This cover wraps the rear and both sides of a mobile robot's base. From the base's centre, x forward, z up from the floor, its outer faces lie at y ±270 and x −500. A front skirt continues from x 236. Behind x 10 a slot from z 233 to 288 stays open for a laser scanner. It looks out at z 255, past the sides only behind x −130, and nothing may stand in that view; ahead of x 10 a band starts at z 288. Castors sweep 76 mm round (−382, ±188). Steel bars behind the sides offer M5 threads at x −363, z 114 and 202, with about 1 mm of scatter; others at x 200 can take hooks. On the right a flush plate, 3 mm thick, fills an opening at x 21 to 142, z 213 to 275, with a tab 34 mm high reaching to x 164. The base crosses ramps and 10 mm sills. Twelve a year.

The skirt is a U that curves only round upright axes, so one strip of 3 mm ABS makes it: about 1.93 m long, laser-cut flat, bent hot round two 90 mm corners and painted. The castors' sweep stays 3 mm inside it.

Its lower edge is 30 mm above the floor, clear of sills, and rises to 38 mm toward the front seam at x 235. The upper edge is at z 285 ahead of x 10 and drops to 233 behind it, for the scanner. A 12 mm radius eases that inner corner, where a crack would start. It fills the corner back to x −2 and up to z 245, well ahead of the scanner's view.

Screw holes are 7 mm for M5, which takes up the bars' scatter. The plain front ends leave room for bonded hooks. The opening leaves 0.5 mm round its plate. Two small slots in its front edge and a 5 mm hole in each rear corner complete the cutting.

CAD program (OpenSCAD, mm):

```openscad
// Skirt.

$fn = 96;

HALF_WIDTH = 270;
WALL = 3;  // of all covers
COVER_HOLE = 7;  // for M5: it takes up the play of the welded frame
SKIRT_REAR = -500;
REAR_R = 90;
SKIRT_LOW = 30;
SKIRT_TOP = 285;
SKIRT_SEAM = 235;
// the lower edge starts to rise here, and reaches this height at the seam
SKIRT_SWEEP = 60;
SKIRT_SEAM_LOW = 38;
SLOT_LOW = 233;
SLOT_END = 10;
SLOT_R = 12;
SKIRT_SCREWS_REAR = [-363, [114, 202]];
HATCH = [21, 142, 213, 275];  // x0, x1, z0, z1
HATCH_TAB = [22, 34];
HATCH_SLOT = [10, 4];
SKIRT_HOLE = [55, 150, 5];  // degrees round from straight behind, height, diameter
eps = 0.1;

// The skirt seen from above: straight sides and two round corners behind, running on past the seam.
module plan_view(inset = 0) {
    half = HALF_WIDTH - inset;
    hull() {
        for (side = [-1, 1])
            translate([SKIRT_REAR + REAR_R, side * (HALF_WIDTH - REAR_R)])
                circle(REAR_R - inset, $fn = 360);
        translate([SKIRT_SEAM, -half])
            square([10 + inset, 2 * half]);
    }
}

module wall_ring() {
    translate([0, 0, SKIRT_LOW - 1])
        linear_extrude(SKIRT_TOP - SKIRT_LOW + 2)
            difference() {
                plan_view();
                plan_view(WALL);
            }
}

// Extrudes a side view (x, z) across the full width.
module across() {
    rotate([90, 0, 0])
        linear_extrude(2 * (HALF_WIDTH + 20), center = true)
            children();
}

module side_view() {
    offset(r = -SLOT_R) offset(delta = SLOT_R)
        polygon([
            [SKIRT_REAR - 10, SKIRT_LOW],
            [SKIRT_SWEEP, SKIRT_LOW],
            [SKIRT_SEAM, SKIRT_SEAM_LOW],
            [SKIRT_SEAM, SKIRT_TOP],
            [SLOT_END, SKIRT_TOP],
            [SLOT_END, SLOT_LOW],
            [SKIRT_REAR - 10, SLOT_LOW]
        ]);
}

// On the outer face of both rear corners, so many degrees round from straight behind.
module rear_corner_holes(turn, z, d) {
    for (side = [-1, 1])
        translate([SKIRT_REAR + REAR_R, side * (HALF_WIDTH - REAR_R), z])
            rotate([0, 0, 180 - side * turn])
                translate([REAR_R - 2 * WALL, 0, 0])
                    rotate([0, 90, 0])
                        cylinder(d = d, h = 2 * WALL + eps);
}

module rectangle_rounded(width, height, r) {
    offset(r = r)
        square([width - 2 * r, height - 2 * r], center = true);
}

module hatch_sketch(gap) {
    x0 = HATCH[0];
    x1 = HATCH[1];
    z0 = HATCH[2];
    z1 = HATCH[3];
    translate([(x0 + x1) / 2, (z0 + z1) / 2])
        rectangle_rounded(x1 - x0 + 2 * gap, z1 - z0 + 2 * gap, 4 + gap);
    translate([x1, (z0 + z1) / 2])
        rectangle_rounded(2 * (HATCH_TAB[0] + gap), HATCH_TAB[1] + 2 * gap, 4 + gap);
}

module hatch_slots() {
    for (z = [HATCH[2] + 7, HATCH[3] - 7])
        hull()
            for (end = [-1, 1])
                translate([HATCH[1] + 1, z + end * (HATCH_SLOT[0] - HATCH_SLOT[1]) / 2])
                    circle(d = HATCH_SLOT[1]);
}

difference() {
    intersection() {
        wall_ring();
        across() side_view();
    }

    across()
        for (z = SKIRT_SCREWS_REAR[1])
            translate([SKIRT_SCREWS_REAR[0], z])
                circle(d = COVER_HOLE);

    // the hatch, in the right side only
    translate([0, -HALF_WIDTH + WALL + eps, 0])
        rotate([90, 0, 0])
            linear_extrude(WALL + 2 * eps) {
                hatch_sketch(0.5);
                hatch_slots();
            }

    rear_corner_holes(SKIRT_HOLE[0], SKIRT_HOLE[1], SKIRT_HOLE[2]);
}
```
